A satellite antenna stands on a drone's arm and needs a weather cap that radio signals at 1.2 to 1.6 GHz pass freely.

Heights are from the arm's axis, and everything is round about one upright axis. The antenna is a disc 40 mm across from 24 to 25.6, with a column 26 mm across up to 56. It must not touch the cap.

The cap is bonded to a plastic dish. The dish's rim is 52 mm in diameter at height 25, and inside it a centring ring of 49.6 mm rises to 26.5. Water must not stand on that joint.

The cap flies at up to 20 m/s in rain and years of sun, from -20 to 50 C. Keep it light, and no taller than 70. 600 a year.

ASA keeps its strength and colour in sunlight and needs no paint. In plastic the shortest wave is still some 110 mm long, so a 1.5 mm wall hardly affects the signal. The cap is a plain cup that leaves the mould in one straight pull, so a simple tool serves 600 a year.

The dome is 46 mm across at its foot and narrows by 1.8 mm a side toward the top at height 62. That is 3.5° of draft. Inside, 4.5 mm remains above the antenna's column, so the two stay apart when the arm shakes. The top edge is rounded by 3.5 mm.

Below, the wall flares to a 55 mm rim. Its bore narrows upward with its draft, from 50.14 mm at the mouth to 50.06 mm at the top of the centring ring. That leaves 0.27 to 0.23 mm a side for the glue. A bore 0.4 mm narrower would leave only 0.07 to 0.03 mm, less than the two parts' tolerances, so the cap might jam on the ring or scrape off its glue. The rim overhangs the dish by 1.5 mm, so water drips off outside the joint.

The part in build123d (millimetres):

```python
"""Radome."""

from build123d import *

WALL = 1.5
RADOME_Z = 25
RADOME_TOP = 62
RADOME_D = 46
RADOME_RIM_D = 55


def radome_section(wall):
    rim, r, low = RADOME_RIM_D / 2 - wall, RADOME_D / 2 - wall, RADOME_Z - bool(wall)
    with BuildSketch(Plane.XZ) as section:
        # the bore leaves over 0.2 a side round the dish's centring ring, for glue
        Polygon((0, low), (rim - 0.9 * bool(wall), low), (rim - 0.1 - 0.9 * bool(wall), RADOME_Z + 4 - wall), (r, RADOME_Z + 7.5 - wall), (r - 1.8, RADOME_TOP - wall), (0, RADOME_TOP - wall), align=None)
        fillet(section.vertices().group_by(Axis.Y)[-1].sort_by(Axis.X)[-1], 3.5 - wall)
        for corner, radius in (((r, RADOME_Z + 7.5 - wall), 4 + wall), ((rim, RADOME_Z + 4 - wall), 3 - wall)):  # the skirt blends into the dome and rounds into the rim
            fillet(section.vertices().sort_by_distance(corner)[0], radius)
    return section.sketch


with BuildPart() as radome:
    revolve(radome_section(0), Axis.Z)
    revolve(radome_section(WALL), Axis.Z, mode=Mode.SUBTRACT)

result = radome.part
```
